- Holds a catering pan between the two forearms of a waiter robot and ties the arms together. Datum: the pan's centre.
- Pan: 420 x 304 mm over a rim with a turned-down lip of 3 mm, 20 mm deep. Its body is 404 x 288 mm under the rim and tapers by 16 degrees. It must lift out by hand, yet stay put when the robot brakes.
- Arms: four M5 threads, screwed from above, on 15 mm washers. They are 195 mm either side, 81 mm ahead of the datum and 127 mm behind it.
- Load: 10 kg in the pan.
- Room: the forearms' outer faces are about 470 mm apart, and the board should stay within them.
- Spilt drinks and daily wiping; guests see its edge.
- 200 a year.

Plywood routed from one side gives a tray seat without a mould or a joint, and varnish seals it against spills. The board is 428 x 308 x 18 mm, so it shows a few millimetres round the pan and stays within the arms.

A pocket of 410 x 290 mm leaves a 5 mm floor and a rim 9 mm wide. The pan stands on the floor with 3 to 5 mm of play, and 13 mm of rim stops it sliding. Its own lip stays 4 mm above the board, where fingertips can catch its edge.

The rim also stiffens the board. Over the 390 mm between the arms, 10 kg bends a flat 5 mm sheet by about 3.4 mm; with the rim standing on it, the section is seven times stiffer and sinks by 0.5 mm. The four holes are countersunk in the floor, so the screw heads lie under the pan without lifting it.

The part in FreeCAD (millimetres):

```python
"""Tray board."""

import FreeCAD as App
import Part
from FreeCAD import Vector

DOWN = Vector(0, 0, -1)
SIDES = (1, -1)  # left, right
ARM_X = 195
TRAY_Y = -267
BOARD_W = 428
BOARD_L = 308
BOARD_T = 18
BOARD_FLOOR = 5
BOARD_EDGE = 9
BOARD_R = 8
BOARD_STUDS = (-348, -140)
CLEAR = {3: 3.4, 4: 4.5, 5: 5.5, 6: 6.6, 8: 9}


def sunk(at, along, m, depth):
    """For a countersunk screw to ISO 10642."""
    r = CLEAR[m] / 2
    sink = round(2.24 * m, 1)
    drill = Part.makeCylinder(r, depth, at, along)
    countersink = Part.makeCone(sink / 2, r, sink / 2 - r, at, along)
    return drill.fuse(countersink)


def rounded_box(w, l, h, r, z=0):
    box = Part.makeBox(w, l, h, Vector(-w / 2, -l / 2, z))
    uprights = [e for e in box.Edges if e.BoundBox.ZLength > h / 2]
    return box.makeFillet(r, uprights)


BOARD_HOLES = [sunk(Vector(s * ARM_X, y - TRAY_Y, BOARD_FLOOR), DOWN, 5, 8) for s in SIDES for y in BOARD_STUDS]

board = rounded_box(BOARD_W, BOARD_L, BOARD_T, BOARD_R)
board = board.cut(rounded_box(BOARD_W - 2 * BOARD_EDGE, BOARD_L - 2 * BOARD_EDGE, BOARD_T, 12, BOARD_FLOOR))
for hole in BOARD_HOLES:
    board = board.cut(hole)

result = board.removeSplitter()
Part.show(result)
```
